- Guard and air inlet behind a motor's cooling fan: fingers stay out, air gets in.
- Datum: the rear of the fan's mounting flange, and the fan axis.
- Fan: body 87 mm across, reaching 35 mm back from the datum. Its flange is an 88 mm square joined with a 98 mm disc on the fan axis, with M4 screws on a 75 mm square, which also hold this part.
- The fan draws through a ring 84 mm outside and 42 mm inside, about 4,150 mm². The inlet should be clearly larger, and still work with a wall or dust close behind.
- A 12 mm test finger must not pass.
- Room: 115 mm back.
- Mains fan inside, 230 V; workshop air to 40 °C, knocks from tools.
- 3,000 a year.

The part sits round a mains fan and gets knocked, so it is moulded in glass-filled PA6 of flame class V0, with 2.4 mm walls.

A closed skirt of 48 mm radius covers the fan body and ends 40 mm back, 5 mm behind the fan. From there sixteen slots, 11 mm wide and open over 20 mm, let air in from the sides: about 3,500 mm². The rear grille adds some 2,700 mm² through 7 mm rings, so the inlet is one and a half times the fan's ring. If something blocks the rear, the sides still breathe. Both openings stop a 12 mm finger.

Behind the skirt the wall tapers inward. The mould's outer half forms each slot and shuts directly on the core, so no slides are needed.

The flange repeats the fan's square and disc, with four 4.5 mm holes, and the same screws clamp both parts.

The part in CadQuery (millimetres):

```python
"""Fan cowl."""

import cadquery as cq

CLEAR = {3: 3.4, 4: 4.5, 5: 5.5, 6: 6.6, 8: 9}
FAN_PITCH = 75
COWL_R, COWL_L, COWL_T, COWL_SKIRT, COWL_SLOTS, COWL_SLOT_W = 48, 66, 2.4, 40, 16, 10.5


def half_section(points):
    """The closed outline of a round piece: (radius, z)."""
    return cq.Workplane("XZ").polyline(points).close()


COWL_BORE, COWL_RIM = COWL_R - COWL_T, 43.5
COWL_ROOM = [(0, 0), (COWL_BORE, 0), (COWL_BORE - 0.5, -COWL_SKIRT), (COWL_RIM + 0.4, 6 - COWL_L), (COWL_RIM - COWL_T, 6 - COWL_L), (COWL_RIM - COWL_T - 0.1, COWL_T - COWL_L), (0, COWL_T - COWL_L)]


def fan_flange():
    holes = (
        cq.Workplane("XY")
        .rect(FAN_PITCH, FAN_PITCH, forConstruction=True)
        .vertices()
        .circle(CLEAR[4] / 2)
        .extrude(-COWL_T)
    )
    return (
        cq.Workplane("XY")
        .rect(FAN_PITCH + 13, FAN_PITCH + 13)
        .extrude(-COWL_T)
        .edges("|Z")
        .fillet(6.5)
        .union(cq.Workplane("XY").circle(COWL_R + 1).extrude(-COWL_T))
        .cut(holes)
    )


shell = (
    half_section([(0, 0), (COWL_R, 0), (COWL_R - 0.5, -COWL_SKIRT), (COWL_RIM + COWL_T, -COWL_L), (0, -COWL_L)])
    .revolve(360, (0, 0), (0, 1))
    .edges("<Z")
    .fillet(2)
)
p = fan_flange().union(shell)

# root of the cowl and rims of the screw holes
underside = p.faces("|Z").filter(lambda f: abs(f.Center().z + COWL_T) < 0.01).val()
p = p.newObject([edge for wire in underside.innerWires() for edge in wire.Edges()]).fillet(0.6)

p = p.cut(half_section(COWL_ROOM).revolve(360, (0, 0), (0, 1)))

slot = (
    cq.Workplane("XY", origin=(COWL_RIM + 5.5, 0, -COWL_L))
    .sketch()
    .rect(12, COWL_SLOT_W + 1)
    .vertices()
    .fillet(1)
    .finalize()
    .extrude(COWL_L - COWL_SKIRT, taper=0.7)
)
for k in range(COWL_SLOTS):
    p = p.cut(slot.rotate((0, 0, 0), (0, 0, 1), (k + 0.5) * 360 / COWL_SLOTS))

# rear grille
floor = cq.Workplane("XY", origin=(0, 0, -COWL_L))
spokes = floor.polarArray(COWL_R / 2, 0, 360, COWL_SLOTS // 2).box(COWL_R, 3, COWL_T, centered=(True, True, False))
for r in (38, 28, 18):
    p = p.cut(floor.circle(r).circle(r - 7).extrude(COWL_T).cut(spokes))

result = p
```
